- Anchors the M8 bolt of any clamp or earthing lug in the channels of a solar rack's rails and rafters. It must go in through the channel's mouth anywhere along its length.
- Datum: the channel's top. The mouth is 22 mm wide between lips 4 mm thick, whose undersides rise outward at 20 degrees.
- Below the lips, side walls stand 27 mm apart down to 13 mm. From 16 mm down there is at least 32 mm of width; the floor lies at 23 mm.
- The shortest bolt reaches 19.5 mm below the datum. It has to find the thread even when the nut has dropped to the floor.
- The bolt is tightened from above to 9 N m and pulls with 9 / (0.2 x 0.008) = 5.6 kN; no tool can hold the nut.
- Open to rain for 25 years.
- 226,000 a year.

No spanner reaches this nut, so the channel has to hold it square, and the fitter has to get it in from above. With 226,000 a year the shape should come from a die: it is a 28 mm slice of extruded 6061-T6, drilled, tapped M8 and anodised with the thread masked.

- **Width, 26.4 mm:** it has 0.3 mm of play on each side between the channel's walls, so it can't spin. The wings overlap each lip by 2.2 mm.
- **Rising wings:** their tops slope at 20 degrees like the lips. Tightening centres the nut and draws the lips together, where flat wings would let them spread.
- **Height, 12 mm:** when the nut lies on the floor, its top is 11 mm down and the shortest bolt still enters by 8.5 mm. Beside the thread, 34 N m on 480 mm³ gives 71 MPa; the alloy yields at 240.
- **Underside:** it narrows to 16 mm, which leaves room to tilt the nut in.

CAD program (OpenSCAD, mm):

```openscad
// Channel nut. Tilt-in nut, tapped M8; its rising wings hook behind the channel's lips.
// z = 0 is the flat top between the wings, 4 mm below the channel's top when the nut is tightened; x runs along the channel.

$fn = 96;

PROFILE_PLAY = 0.3;  // a side, where one extrusion slides in another
MOUTH = 22;
LIP_UNDERCUT = 20;  // degrees: the nut's wings centre on the lips and draw them together
NUT_SEAT = 27;
NUT_L = 28;
NUT_H = 12;
NUT_BOSS = 16;
NUT_EDGE = 2;
NUT_SHOULDER = 7;
NUT_FILLET = 2.5;
NUT_W = NUT_SEAT - 2 * PROFILE_PLAY;
CLAMP_THREAD = 8;
COUNTERSINK = 9;  // lead-in of the tapped hole, 90 degrees
eps = 0.01;

// A symmetric outline from its right half, which runs upward.
function both_halves(half) =
    concat(half, [for (i = [len(half) - 1 : -1 : 0]) [-half[i].x, half[i].y]]);

// How far the lips' underside has risen from the mouth, at that width.
function undercut(width) = (width - MOUTH) / 2 * tan(LIP_UNDERCUT);

// A rounded lower right corner, running upward.
function rounded_corner(u, v, r, steps = $fn / 4) =
    [for (i = [0 : steps])
        let (a = -90 + 90 * i / steps)
        [u - r + r * cos(a), v + r + r * sin(a)]];

NUT_SECTION = both_halves(concat(
    rounded_corner(NUT_BOSS / 2, -NUT_H, NUT_FILLET),
    [
        [NUT_BOSS / 2, -NUT_SHOULDER],
        [NUT_W / 2, -NUT_EDGE],
        [NUT_W / 2, undercut(NUT_W)],
        [MOUTH / 2, 0]
    ]
));

// An extrusion that lies along x, centred on the origin.
module profile(length, outline) {
    rotate([90, 0, 90])
        linear_extrude(height = length, center = true)
            polygon(outline);
}

// Goes down from z = 0, with a 90 degree countersink.
module tapped_hole(d, sink_d, depth) {
    translate([0, 0, -depth - eps])
        cylinder(h = depth + 2 * eps, d = d);
    translate([0, 0, -sink_d / 2])
        cylinder(h = sink_d / 2 + eps, r1 = 0, r2 = sink_d / 2 + eps);
}

difference() {
    profile(NUT_L, NUT_SECTION);
    tapped_hole(CLAMP_THREAD, COUNTERSINK, NUT_H);
}
```
